Background: a long, thin tube carries a servo motor's turn through a robot's forearm to the wrist. This part joins the tube to the motor's shaft for good.

Requirements:
- Motor shaft: 20 mm (k6), 40 mm long from its shoulder, with a 6 x 6 x 32 key that stands 2.5 mm proud.
- Tube: structural steel, 28 mm outside, 2 mm wall, starting where the shaft ends.
- Both turn inside another tube with a 33 mm bore, which turns at a different speed.
- The joint must be free of play and stiff in bending, because the tube is 866 mm long and would whirl on a loose end.
- Torque 23 Nm peak, at about 3,500 rpm.
- Tube and hub are straightened and balanced together.
- 1,500 a year.

A joint without play at this size means a shrink fit. The bore is 19.975 mm, 0.035 mm under the shaft, and grips over the full 40 mm. The key is there as a second path for the torque.

The outside is 31 mm, which leaves 1 mm all round in the 33 mm bore. Over the keyway the wall is then only 2.7 mm. The fit alone puts about 250 MPa of hoop stress into the hub, and more at the keyway's corners. That is too close to plain structural steel's limit, so the hub is 42CrMo4.

At the other end a socket, 10 mm deep and 0.04 mm over the tube's size, centres the tube for welding. Its wall is 1.5 mm, close to the tube's own 2 mm, so both heat evenly. 42CrMo4 hardens beside a weld and can crack there, so the socket is preheated to about 300 °C, and the weld is tempered at about 550 °C before the bore is finished to size.

The hub is turned, 50 mm long in all, and the keyway is broached straight through the bore into the wider socket.

The part in CadQuery (millimetres):

```python
"""Motor hub."""

import cadquery as cq

SHAFT_END_D, SHAFT_END = 20, (21, 61)  # the motor's shaft: diameter, and its shoulder and end as distances from the motor's flange
MOTOR_KEY = (6, 6, 32, 3.5)
A6_TUBE_D = 28
TUBE_HUB_D = 31
TUBE_SOCKET = 10

SLIDE = 0.04  # the socket's play over the tube, on diameter
P7 = 0.025  # the bore of a pulley, gear or hub that is pressed on is so much under size

MOTOR_HUB_L = SHAFT_END[1] - SHAFT_END[0]

hub = (
    cq.Workplane("XY")
    .circle(TUBE_HUB_D / 2)
    .circle((SHAFT_END_D - P7) / 2)
    .extrude(MOTOR_HUB_L + TUBE_SOCKET)
    .faces(">Z")
    .workplane(origin=(0, 0, 0))
    .hole(A6_TUBE_D + SLIDE, TUBE_SOCKET)
    .faces("<Z or >Z")
    .edges()
    .chamfer(0.5)
)

keyway = cq.Workplane("XY").box(
    SHAFT_END_D / 2 + MOTOR_KEY[1] - MOTOR_KEY[3] + 0.3,
    MOTOR_KEY[0],
    MOTOR_HUB_L,
    centered=(False, True, False),
)

result = hub.cut(keyway)
```
